This piece is the top of a garden swing's stand and carries the bench and the canopy. Heights are from the ground and widths from the middle. At 800 mm to each side, clamps of 32 mm bore grip a vertical end between 1,080 and 1,255 mm, with M8 bolts running front to back at 1,100 and 1,225 mm. Two eyes hang over the level run, whose axis is at 1,500 mm, 701 mm to each side. They pull down with up to 1,300 N each, and the bench swings 18 degrees to each side about an axis at 1,473 mm. A canopy bracket is welded to each outer side and reaches down to 1,357 mm. The top may also be pushed sideways with 250 N. It stands outdoors, and 30,000 are needed a year.

The clamps fix the outside at 32 mm, so the wall has to carry the load. At an eye, 1,300 N x 99 mm gives 128 N m, and the sideways push adds about 165 N m. A 2 mm wall has 1,331 mm³ and sees 220 MPa, inside S235 steel; 1.2 mm would see 340 MPa.

One tube with both ends bent down avoids a joint at the corners, where the push bends it most. The bends have 100 mm radius, about three diameters, which suits draw bending. They start at the eyes, and leave 43 mm of straight side for each bracket's weld.

The 9 mm bolt holes run front to back. At 18 degrees of swing the pull is 382 N in that direction, 248 mm above the upper hole. That is 95 N m on about 825 mm³ of net section, or 115 MPa. The bar is powder coated after welding.

CAD program (CadQuery, mm):

```python
"""Top bar."""

import cadquery as cq

TOP = (32, 2)
M8_HOLE = 9
STAND_X = 800
BAR_Z, BAR_END, BAR_R, LEG_BOLTS = 1500, 1080, 100, (1225, 1100)

path = (
    cq.Workplane("XZ")
    .moveTo(-STAND_X, BAR_END)
    .lineTo(-STAND_X, BAR_Z - BAR_R)
    .tangentArcPoint((-STAND_X + BAR_R, BAR_Z), relative=False)
    .lineTo(STAND_X - BAR_R, BAR_Z)
    .tangentArcPoint((STAND_X, BAR_Z - BAR_R), relative=False)
    .lineTo(STAND_X, BAR_END)
)

holes = (
    cq.Workplane("XZ")
    .pushPoints([(x, z) for x in (-STAND_X, STAND_X) for z in LEG_BOLTS])
    .circle(M8_HOLE / 2)
    .extrude(TOP[0] / 2 + 1, both=True)
)

result = (
    cq.Workplane("XY", origin=(-STAND_X, 0, BAR_END))
    .circle(TOP[0] / 2)
    .circle(TOP[0] / 2 - TOP[1])
    .sweep(path)
    .cut(holes)
)
```
